Ten removable hinge pins a year join small air cylinders to a show figure's frame and limbs, one at each end of five cylinders. Each passes a 20 mm wide block with a 6 mm hole and a slot in its middle, 12.2 mm wide at the rear end and 9.2 mm at the rod end. In the slot sits the cylinder's eye, or a rod end's ball, also with a 6 mm bore. The load is 121 N across the pin, with slow swinging. At one joint a fixed cheek, 1.1 mm outside the block's faces, comes within 6.4 mm of the pin's centre. Fitters must be able to take the pins out with hand tools.

The bores set the diameter; 5.96 mm turns freely in them. Taken as a point load between cheeks 16 mm apart, 121 N gives 121 x 16 / 4 = 484 N mm. Over 20.8 mm³ that is 23 MPa, so plain 303 stainless is strong enough. It also turns easily and needs no coating that would wear off in the joint.

A turned head, 9 mm across and 1.5 mm thick, stops one end. Its 4.5 mm radius passes the fixed cheek with 1.9 mm to spare. At the other end a groove, 5 mm across and 0.75 mm wide, takes a standard E-clip, which a fitter can push off with a screwdriver.

The groove starts 20.2 mm from the head and is 0.05 mm wider than the 0.7 mm clip, so the pin has 0.25 mm of end play. Behind it, 1.4 mm of full diameter backs the clip, and the last 0.4 mm of the tip is chamfered to find the bores.

CAD program (FreeCAD, mm):

```python
"""Eye pin."""

import FreeCAD as App
import Part
from FreeCAD import Vector

LEAD_IN = 0.4
PLAY = 0.2
PIN_PLAY = 0.04
GROOVE_PLAY = 0.05
FORK_W = 30
KNUCKLE_W = 20
CLIPS = {6: (5, 11, 0.7), 8: (7, 14, 0.9), 10: (8, 16, 1)}  # shaft: groove, outside and thickness of its DIN 6799 clip
PIN_HEAD_T, PIN_TAIL = 1.5, 1.8
PINS = {"Hinge pin": (6, FORK_W), "Eye pin": (6, KNUCKLE_W), "Large eye pin": (8, 26), "Crank pin": (8, 22)}  # diameter, grip


def rod(diameter, start, end, chamfer=0):
    """One diameter of a turned piece, with a chamfer at its upper end or none."""
    shape = Part.makeCylinder(diameter / 2, end - start, Vector(0, 0, start))
    if chamfer:
        rim = [e for e in shape.Edges if e.BoundBox.ZMin > end - 0.01]
        shape = shape.makeChamfer(chamfer, rim)
    return shape


def clip_groove(shaft, start):
    groove, _, thickness = CLIPS[shaft]
    width = thickness + GROOVE_PLAY
    base = Vector(0, 0, start)
    return Part.makeCylinder(shaft, width, base).cut(Part.makeCylinder(groove / 2, width, base))


def pin_length(name):
    diameter, grip = PINS[name]
    return grip + PLAY + CLIPS[diameter][2] + GROOVE_PLAY + PIN_TAIL


name = "Eye pin"

diameter, grip = PINS[name]
part = rod(diameter + 3, -PIN_HEAD_T, 0)
part = part.fuse(rod(diameter - PIN_PLAY, 0, pin_length(name), LEAD_IN))
part = part.cut(clip_groove(diameter, grip + PLAY))

result = part.removeSplitter()
Part.show(result)
```
